The backbone of a palm-sized quadcopter carries four motors at 33 mm from the centre both ways (three M1.4 screws on a 6.6 mm circle, 1 N thrust), a controller below on a 25.5 mm M2 square turned 45 degrees with its USB-C socket 14 mm ahead, and a 0.6 N battery above on three 3.2 mm press nuts with 4.8 x 0.5 mm flanges, 23.2 mm ahead on the centre line and 10.2 mm ahead, 6 mm to each side. It stands on four 3.5 mm pillars with M2 screws, 28 mm out on both axes, one of which pushes up with about 32 N in a hard landing, and three rubber mounts button through 3 mm holes in 1 mm of material, 55 mm ahead and 16 mm to each side, and 33.7 mm ahead on the centre line. It must not conduct or screen antennas; 10,000 are needed a year.

Insulating and radio-clear rules out carbon and aluminium, so this is phenolic laminate, 2 mm thick, routed and drilled from the underside in one set-up.

Diagonal arms 5 mm wide run to three-lobed motor pads. Even over the full 46.7 mm to the centre, 1 N gives 46.7 / 3.33 = 14 MPa. Spurs reach the side and rear pillars, and a centre strip the front one; their tops enter seats 0.5 mm deep. The laminate bears about 120 MPa. In a hard landing a pair of struts 2 mm wide inboard of each side pillar would see about 32 x 13 / 2.67 = 156 MPa, so the windows there are kept small and leave 4 mm each. Their narrowest place is 15.5 mm from the pillar and sees 32 x 15.5 / 5.33 = 93 MPa. Beside their controller holes the side and rear spurs keep at least 5 mm of width, for 32 x 10 / 3.33 = 96 MPa; 3.5 mm would mean 137 MPa. Further out the rear spur narrows to 5.4 mm, to pass the antenna mount. The most loaded struts are then a pair 2.7 mm wide behind the front pillar, between the USB window and those for the battery lead: 32 x 12.4 / 3.6 = 110 MPa, so the landing is met.

Two prongs and a centre tab carry the rubber mounts. They are thinned to 1 mm from below, which also sinks the mounts' flanges. The USB window keeps 1.5 mm of material round the two nuts beside it. Other windows save mass and pass the battery lead. Inside corners of the outline are at least 0.8 mm in radius, for the cutter.

CAD program (FreeCAD, mm):

```python
"""Main plate."""

import FreeCAD as App
import Part
from FreeCAD import Vector
from math import acos, cos, degrees, radians, sin, sqrt, tan

MOTOR_AT = 33                        # rotor axes at x, y = +-33
JOIN_AT = 28                         # joining screws, on the x and y axes
JOINS = [(JOIN_AT, 0), (0, JOIN_AT), (-JOIN_AT, 0), (0, -JOIN_AT)]
STACK_SQUARE = 25.5                  # standard M2 square of flight controllers and video transmitters, turned 45 degrees
STACK_AT = STACK_SQUARE / sqrt(2)
M2_CLEAR = 2.2
PLATE_T = 2
QUARTERS = (0, 90, 180, 270)
PLAY = 0.1                           # of the pilots and sockets that locate one piece on another
ARM_W, SPUR_W, SPUR_TO = 5, 5.4, 31              # diagonal arms; tail spur
SIDE_W, SIDE_EYE_R = 6.6, 3.5                    # the side spurs end in round eyes
SPUR_ROOT = 3.5                                  # half the tail spur's least width between the windows, whose rounding adds to it beside the controller hole; further out it passes the antenna mount
MOTOR_PCD, MOTOR_HOLE, SHAFT_HOLE = 6.6, 1.5, 3  # standard face of a 1003 motor: three M1.4 on 6.6
PAD_R, LOBE_R = 3.2, 2.1
BLEND_R = 0.8                                    # smallest inside corner
PRONG_X, PRONG_Y, PRONG_R, NOSE_X = -55, 16, 2.7, -33.7
DAMPERS = ((PRONG_X, -PRONG_Y), (PRONG_X, PRONG_Y), (NOSE_X, 0))
SEAT_D = 7.6
SEAT_T = 1
SEATS = [(x - 1, y) for x, y in DAMPERS]
NUTS = ((-23.2, 0), (-10.2, -6), (-10.2, 6))     # M2 nuts for a holder on top
NUT_D = 3.2
NUT_FLANGE_T = 0.5
NUT_SEAT_D = 5
NUT_WALL = 1.5                                   # between a nut and the window
USB_X, USB_L, USB_W = -12.2, 7.4, 9.8            # its front half passes a USB-C socket (8.94 x 3.26) with 0.2 or more all round
CENTRE_WINDOW = (13, 8, 1.5)
SPUR, SIDE = SPUR_W / 2, SIDE_W / 2
ARM_EDGE = ARM_W / sqrt(2)                       # an arm's edges lie at |x| - |y| = +-ARM_EDGE
ARM_END = (MOTOR_AT + ARM_EDGE / 2, MOTOR_AT - ARM_EDGE / 2)
PLATE_EDGE = (                                   # corners (x, y, radius) of the +y half, from tail to nose
    (SPUR_TO, SPUR, 1), (23.2, SPUR, 1.5), (28.6, 28.6 - ARM_EDGE, 3), (ARM_END[0], ARM_END[1], 0), (ARM_END[1], ARM_END[0], 0),
    (SIDE, SIDE + ARM_EDGE, 5.7), (SIDE, JOIN_AT, 0), (-SIDE, JOIN_AT, 0), (-SIDE, SIDE + ARM_EDGE, 5.7),   # these end short of the arms' wire clips
    (-ARM_END[1], ARM_END[0], 0), (-33, 30, 0), (-31.5, 25.7, 0), (PRONG_X, 17.7, 0), (PRONG_X, 14.7, 0),
    (-29.3, 12.3, 4.5), (-29.6, 4, 1.2), (NOSE_X - PRONG_R, 2.4, 2.3))
PLATE_WINDOWS = (
    ((-52, 16.7, 1.6), (-25, 24.8, 2), (-28.7, 14.5, 1)),                                                   # in the prong
    ((-23.2, 23.2 - ARM_EDGE, 2), (-27, 8.2, 5), (-25.4, 3.6, 1), (-21.8, 3.6, 2), (-13.3, 13.3 - ARM_EDGE, 1)),   # for the battery lead
    ((-6.8, 10.4, 1), (-4.2, 7.7, 1), (4.2, 7.7, 1), (6.8, 10.4, 1), (2.3, 13.4, 1), (-2.3, 13.4, 1)),      # beside the battery's seat; leaves 4 mm struts
    ((25.7, 25.7 - ARM_EDGE, 1.1), (SPUR_ROOT + ARM_EDGE, SPUR_ROOT, 5.4), (21.4, SPUR_ROOT, 1.2)))         # inside the rear brace
SPACER_D, SPACER_SEAT = 3.5, 0.5                 # its top enters a seat in the plate
ORIGIN, Z = Vector(0, 0, 0), Vector(0, 0, 1)


def polar(radius, angle, about=(0, 0)):
    return about[0] + radius * cos(radians(angle)), about[1] + radius * sin(radians(angle))


def rounded(*corners):
    """A plate through corners (x, y, radius)."""
    points = [Vector(x, y, 0) for x, y, _ in corners]
    bends = []
    for i, at in enumerate(points):
        radius = corners[i][2]
        if radius == 0:
            bends.append((at, at, at))
            continue
        before = (points[i - 1] - at).normalize()
        after = (points[(i + 1) % len(points)] - at).normalize()
        half = before.getAngle(after) / 2
        reach = radius / tan(half)
        middle = at + (before + after).normalize() * (radius / sin(half) - radius)
        bends.append((at + before * reach, middle, at + after * reach))
    edges = []
    for i, (start, middle, end) in enumerate(bends):
        last = bends[i - 1][2]
        if last.distanceToPoint(start) > 1e-6:
            edges.append(Part.LineSegment(last, start).toShape())
        if corners[i][2] > 0:
            edges.append(Part.Arc(start, middle, end).toShape())
    return Part.Face(Part.Wire(edges)).extrude(Z * PLATE_T)


def both_sides(*corners):
    """The corners of the +y half, followed by their mirror images."""
    return [*corners, *[(x, -y, r) for x, y, r in reversed(corners)]]


def nose_on(radius, tip, tip_radius):
    """A disc about the origin and a rounded nose along x, with flanks that run into the disc."""
    spread = degrees(acos((radius - tip_radius) / (tip - tip_radius)))
    centre = (tip - tip_radius, 0)
    a, d = [Vector(*polar(radius, k), 0) for k in (spread, -spread)]
    b, c = [Vector(*polar(tip_radius, k, centre), 0) for k in (spread, -spread)]
    edges = [Part.Arc(a, Vector(-radius, 0, 0), d), Part.LineSegment(d, c),
             Part.Arc(c, Vector(tip, 0, 0), b), Part.LineSegment(b, a)]
    return Part.Face(Part.Wire([e.toShape() for e in edges])).extrude(Z * PLATE_T)


def upright(body):
    return [e for e in body.Edges if e.BoundBox.ZLength > PLATE_T / 2]


def inside_corners(body):
    """The sharp upright edges that a round cutter couldn't reach."""
    found = []
    base = [e for e in body.Edges if e.BoundBox.ZMax < 0.01]
    for corner in upright(body):
        at = Vector(corner.CenterOfMass.x, corner.CenterOfMass.y, 0)
        ways = []
        for e in base:
            first, last = e.ParameterRange
            if e.valueAt(first).distanceToPoint(at) < 1e-4:
                ways.append(e.tangentAt(first))
            elif e.valueAt(last).distanceToPoint(at) < 1e-4:
                ways.append(e.tangentAt(last) * -1)
        middle = ways[0] + ways[1]
        if middle.Length > 0.05:
            probe = at + middle.normalize() * 0.05 + Z * (PLATE_T / 2)
            if not body.isInside(probe, 1e-6, True):
                found.append(corner)
    return found


def plate_profile():
    """The plate with its outline and windows, without its drilled holes."""
    # three-lobed motor pads; the seams of the round pieces lie inside the plate
    pad = nose_on(PAD_R, MOTOR_PCD / 2 + LOBE_R, LOBE_R)
    lobe = Part.makeCylinder(LOBE_R, PLATE_T, Vector(-MOTOR_PCD / 2, 0, 0))
    pad = pad.multiFuse([lobe.rotated(ORIGIN, Z, k) for k in (-60, 60)])
    pad = pad.translated(Vector(MOTOR_AT * sqrt(2), 0, 0))
    pieces = [pad.rotated(ORIGIN, Z, q + 45) for q in QUARTERS]
    pieces += [Part.makeCylinder(PRONG_R, PLATE_T, Vector(x, y, 0)) for x, y in DAMPERS[:2]]
    eye = Part.makeCylinder(SIDE_EYE_R, PLATE_T, Vector(-JOIN_AT, 0, 0))
    pieces += [eye.rotated(ORIGIN, Z, q) for q in (90, 270)]
    body = rounded(*both_sides(*PLATE_EDGE)).multiFuse(pieces).removeSplitter().Solids[0]
    body = body.makeFillet(BLEND_R, inside_corners(body))

    windows = [rounded(*[(x, side * y, r) for x, y, r in corners]) for corners in PLATE_WINDOWS for side in (1, -1)]
    length, width, radius = CENTRE_WINDOW
    windows.append(rounded(*[(i * length / 2, j * width / 2, radius) for i, j in ((1, 1), (-1, 1), (-1, -1), (1, -1))]))
    usb = Part.makeBox(USB_L, USB_W, PLATE_T, Vector(USB_X - USB_L / 2, -USB_W / 2, 0))
    for x, y in NUTS:
        usb = usb.cut(Part.makeCylinder(NUT_D / 2 + NUT_WALL, PLATE_T, Vector(x, y, 0)))
    windows.append(usb.makeFillet(BLEND_R, upright(usb)))
    return body.cut(windows)


def plate_holes():
    """Drill diameter: places."""
    pads = [(polar(MOTOR_AT * sqrt(2), q + 45), q + 45) for q in QUARTERS]
    return {MOTOR_HOLE: [polar(MOTOR_PCD / 2, angle + k, at) for at, angle in pads for k in (0, 120, 240)],
            M2_CLEAR: [polar(STACK_AT, q) for q in QUARTERS] + JOINS,
            SHAFT_HOLE: [at for at, _ in pads] + list(DAMPERS),
            NUT_D: list(NUTS)}


def drills(diameter, top, places, bottom=0):
    """Cylinders from the top height down to the bottom height."""
    return [Part.makeCylinder(diameter / 2, top - bottom, Vector(x, y, top), Vector(0, 0, -1)) for x, y in places]


plate = plate_profile()
for diameter, places in plate_holes().items():
    plate = plate.cut(drills(diameter, PLATE_T + 1, places, -1))
plate = plate.cut(drills(SEAT_D, PLATE_T - SEAT_T, SEATS))
plate = plate.cut(drills(NUT_SEAT_D, NUT_FLANGE_T, NUTS))
plate = plate.cut(drills(SPACER_D + PLAY, SPACER_SEAT, JOINS))

result = plate
Part.show(result)
```
